- Steadies the lower end of a drone's antenna mast. The mast is fixed in the cover, and lifts out of this part whenever the cover comes off.
- Datum: the deck's top face, on the mast's axis.
- Mast: 3.9 mm rod, its square end 12 mm above the deck. The cover holds it from 30 mm upward.
- Deck: 1.5 mm aluminium with a 3.4 mm hole on the axis, reached from below before the deck is fitted.
- When the cover is lowered, the rod may arrive 1 mm off centre, and nobody can see it.
- Side load from the rod: about 7 N.
- Quantity: 120 a year.

Everything lies on one axis, so I turn the foot from aluminium bar, 12 mm in diameter and 22 mm high. An M3 thread in its base takes a screw through the deck.

The rod needs a guide, not a grip. A 4.2 mm bore leaves 0.3 mm of play, so that the cover's own fixing sets the mast. That is only 0.15 mm to each side, and an M3 screw in the deck's 3.4 mm hole lets the foot sit 0.2 mm off, so the two could still fight. The rod therefore sets the foot: before the deck is fitted, the foot's screw is just nipped, the cover is screwed on, and the foot's screw is then tightened from below. The bore is 11 mm deep and the rod enters 10 mm, so it never bottoms and holds the cover up.

For blind fitting the mouth is countersunk to 7 mm. It catches a rod that is up to 1.5 mm off.

The rod's 7 N, at about 17 mm height, tips the foot with 0.12 N m. About the edge of a 12 mm base that asks 20 N of the screw, which even light tightening gives. A 1 mm chamfer breaks the top edge.

CAD program (CadQuery, mm):

```python
"""Mast foot."""

import cadquery as cq

M3 = 3
FOOT_D, FOOT_H, FOOT_THREAD, FOOT_BORE, FOOT_DEEP, FOOT_MOUTH = 12, 22, 6, 4.2, 11, 7  # the mast's end slips into its foot

foot = (
    cq.Workplane("XY")
    .circle(FOOT_D / 2)
    .extrude(FOOT_H)
    .faces(">Z")
    .edges()
    .chamfer(1)
    .faces(">Z")
    .workplane()
    .cskHole(FOOT_BORE, FOOT_MOUTH, 90, FOOT_DEEP)
    .faces("<Z")
    .workplane()
    .hole(M3, FOOT_THREAD + 1)
)

result = foot
```
